A drone's lift rotor hangs on two 17 mm bore bearings, and this part ties the rotor's cap to them while the can outside carries the driving torque. From the underside of the lower bearing, the bearings fill 0 to 10 mm and 36 to 46 mm with a loose spacer between, the cap's 18 mm bore runs from 46 to 62 mm, a fixed plate lies 6 mm below, and above the cap there is a free space 40 mm across and 10 mm high. The rotor pulls up with 450 N at most and turns at up to 3,100 rpm in rain and spray; thrust must enter the lower bearing's inner ring from below, through a standard 17 mm circlip, and 4,000 pieces are needed a year.

Since the can carries the torque, the shaft only has to keep the rotor true and hold it down. It is turned from 303 stainless, with both bearing seats and the cap's seat cut in one chucking so that they share an axis.

The cap presses onto an 18 mm seat, 0.06 mm oversize. A head 23 mm across and 2 mm thick lies on top of the cap, so lift does not depend on the press fit. Below the lower bearing a groove 16.2 mm in diameter and 1.1 mm wide takes the circlip. The section there is 111 mm², so 450 N gives only 4 MPa.

That leaves room for an 11 mm bore, which saves about 47 g a shaft. It is drilled from below and stops 3 mm short of the top, so rain cannot run through the shaft to the bearings. The step from 17 to 18 mm begins just above the upper bearing, which is pressed on from below. The lower end stays 2 mm clear of the plate.

CAD program (FreeCAD, mm):

```python
"""Rotor shaft, with z up. The underside of the lower bearing lies at z = 41."""

import math
import FreeCAD as App
import Part
from FreeCAD import Vector

BEARING_BORE = 17
BEARING_W = 10
BEARING_Z = (41, 77)
SHAFT_SEAT_D = 18
CLIP_GROOVE_D, CLIP_T, SHAFT_LOW, SHAFT_BORE, SHAFT_HEAD_D, SHAFT_HEAD_H = 16.2, 1, 37, 11, 23, 2  # DIN 471 17 x 1
SHAFT_ROOF = 3
MOTOR_TOP = 103


def turned(profile):
    """Revolves a profile of (radius, z) about the z axis."""
    points = [Vector(x, 0, z) for x, z in profile]
    face = Part.Face(Part.makePolygon([*points, points[0]]))
    return face.revolve(Vector(0, 0, 0), Vector(0, 0, 1), 360)


def make_rotor_shaft():
    r, groove, seat, head = BEARING_BORE / 2 + 0.004, CLIP_GROOVE_D / 2, SHAFT_SEAT_D / 2 + 0.03, SHAFT_HEAD_D / 2
    step = BEARING_Z[1] + BEARING_W + 0.5
    clip, top = BEARING_Z[0] - CLIP_T - 0.1, MOTOR_TOP + SHAFT_HEAD_H
    return turned([(SHAFT_BORE / 2, SHAFT_LOW), (r - 0.5, SHAFT_LOW), (r, SHAFT_LOW + 0.5), (r, clip), (groove, clip), (groove, BEARING_Z[0]), (r, BEARING_Z[0]),
                   (r, step), (seat, step + 1.5), (seat, MOTOR_TOP), (head, MOTOR_TOP), (head, top - 0.5), (head - 0.5, top), (0, top),
                   (0, top - SHAFT_ROOF), (SHAFT_BORE / 2, top - SHAFT_ROOF - SHAFT_BORE / 2 * math.tan(math.radians(31)))])


result = make_rotor_shaft()
Part.show(result)
```
